- Job: joins a moulded-on rubber tyre to the drive axle of a 45 kg indoor robot.
- Tyre: 150 mm outside, 40 mm wide, 8 mm thick.
- Datum: the outer face of the axle's 56 mm flange. The tyre runs from there to 40 mm outboard.
- The flange has a 25.95 mm pilot standing out 5 mm, and four M5 threads on a 44 mm circle.
- The wheel is changed from its outer side.
- Loads: 880 N at the tyre's middle, 12 N m peak torque.
- Dry floors, dust; 200 a year.
- Low weight counts, since two people lift the machine.

The tyre fixes a 134 mm outside diameter and 40 mm width; what remains is how to join them to the flange. I turn a cup from 6061-T6 aluminium. A casting tool would not pay at 200 a year.

The web is 6 mm thick and lies at the inboard end, directly on the flange. The cup opens outward, so the four screws are reached from outside. The wall is 4 mm thick, with a 1 mm radius at its root. This leaves about 0.37 kg; a solid disc would weigh 1.47 kg.

The 26 mm bore sits on the pilot with 0.05 mm play and centres the wheel, so the 5.5 mm screw holes can be loose. Peak torque puts 12 / 0.022 = 545 N on the screw circle, 136 N for each M5.

The part in FreeCAD (millimetres):

```python
"""Wheel rim."""

import math
import FreeCAD as App
import Part
from FreeCAD import Vector

WHEEL_D = 150
WHEEL_W = 40
TYRE_T = 8
GEAR_CIRCLE = 44
AXLE_PILOT = 26
RIM_WEB = 6
RIM_WALL = 4


def polar(r, degrees):
    return r * math.cos(math.radians(degrees)), r * math.sin(math.radians(degrees))


def circle_of(d, count, start=45, middle=(0, 0)):
    return [(middle[0] + x, middle[1] + y) for x, y in (polar(d / 2, start + 360 * k / count) for k in range(count))]


RIM_D, RIM_ROOT = WHEEL_D - 2 * TYRE_T, 1

rim = Part.makeCylinder(RIM_D / 2, WHEEL_W)
rim = rim.cut(Part.makeCylinder(RIM_D / 2 - RIM_WALL, WHEEL_W, Vector(0, 0, RIM_WEB)))
root = [e for e in rim.Edges if isinstance(e.Curve, Part.Circle) and abs(e.CenterOfMass.z - RIM_WEB) < 1e-3]
rim = rim.makeFillet(RIM_ROOT, root)

holes = [Part.makeCylinder(AXLE_PILOT / 2, RIM_WEB + 2, Vector(0, 0, -1))]
for x, y in circle_of(GEAR_CIRCLE, 4):
    holes.append(Part.makeCylinder(2.75, RIM_WEB + 2, Vector(x, y, -1)))
rim = rim.cut(holes)

result = rim
Part.show(result)
```
